- Seals the joint between the body and the bonnet of a water valve.
- It lies in a groove in the bonnet's face, 5.5 mm wide and 2.5 mm deep. The groove's centre line is a 62 x 96 mm rectangle with 23 mm corner radii.
- Four round pockets, 17 mm across and equally deep, run into the groove at ±27 and ±49.5 mm from the centre. An M10 screw passes through each.
- The body's face is flat, and the two metal faces close hard on each other.
- Inside: water at 16 bar, 24 bar on test, 0 to 80 °C. Outside: damp plant rooms, and the damp must not reach the screws through the joint.
- 3,000 a year.

Since the metal faces meet, the groove alone sets the squeeze. A bead 3.2 mm high in a 2.5 mm groove is pressed by 0.7 mm, or 22%. Rubber does not shrink in volume, so it needs somewhere to go. The bead is 3.5 mm wide with a rounded crown, and fills about three quarters of the groove's section, or four fifths once the groove is coated.

The bead runs inside the screws. Four eyes, 15 mm across with 10.4 mm bores, join it and are squeezed just as much, so each screw has its own seal against damp from outside.

EPDM stands hot water. The piece is pressed in a two-plate mould that parts at the flat underside, so the flash stays off the crown.

CAD program (build123d, mm):

```python
"""Gasket. Drawn free: the closed joint squeezes the bead and its four eyes by a fifth."""

from build123d import *

BREAK = 0.5
BASE, TOP = [(Align.CENTER, Align.CENTER, end) for end in (Align.MIN, Align.MAX)]
SCREW_X = 27
SCREW_Y = 49.5
SCREWS = [(x, y) for x in (-SCREW_X, SCREW_X) for y in (-SCREW_Y, SCREW_Y)]
BEAD_X, BEAD_Y, BEAD_R = 31, 48, 23
BEAD_W = 3.5
BEAD_H = 3.2
EYE_D = 15
EYE_BORE = 10.4


def level(part, z):
    return part.edges().filter_by(lambda e: abs(e.bounding_box().min.Z - z) + abs(e.bounding_box().max.Z - z) < 0.01)


def bead_plan(width):
    with BuildSketch() as plan:
        RectangleRounded(2 * BEAD_X + width, 2 * BEAD_Y + width, BEAD_R + width / 2)
        RectangleRounded(2 * BEAD_X - width, 2 * BEAD_Y - width, BEAD_R - width / 2, mode=Mode.SUBTRACT)
    return plan.sketch


with BuildPart() as eye:
    Cylinder(EYE_D / 2, BEAD_H, align=BASE)
    Hole(EYE_BORE / 2)
    fillet(level(eye.part, BEAD_H), BREAK)
with BuildPart() as gasket:
    with BuildSketch():
        add(bead_plan(BEAD_W))
    extrude(amount=BEAD_H)
    fillet(level(gasket.part, BEAD_H), BEAD_W / 2 - 0.25)
    with Locations(*SCREWS):
        add(eye.part)

result = gasket.part
```
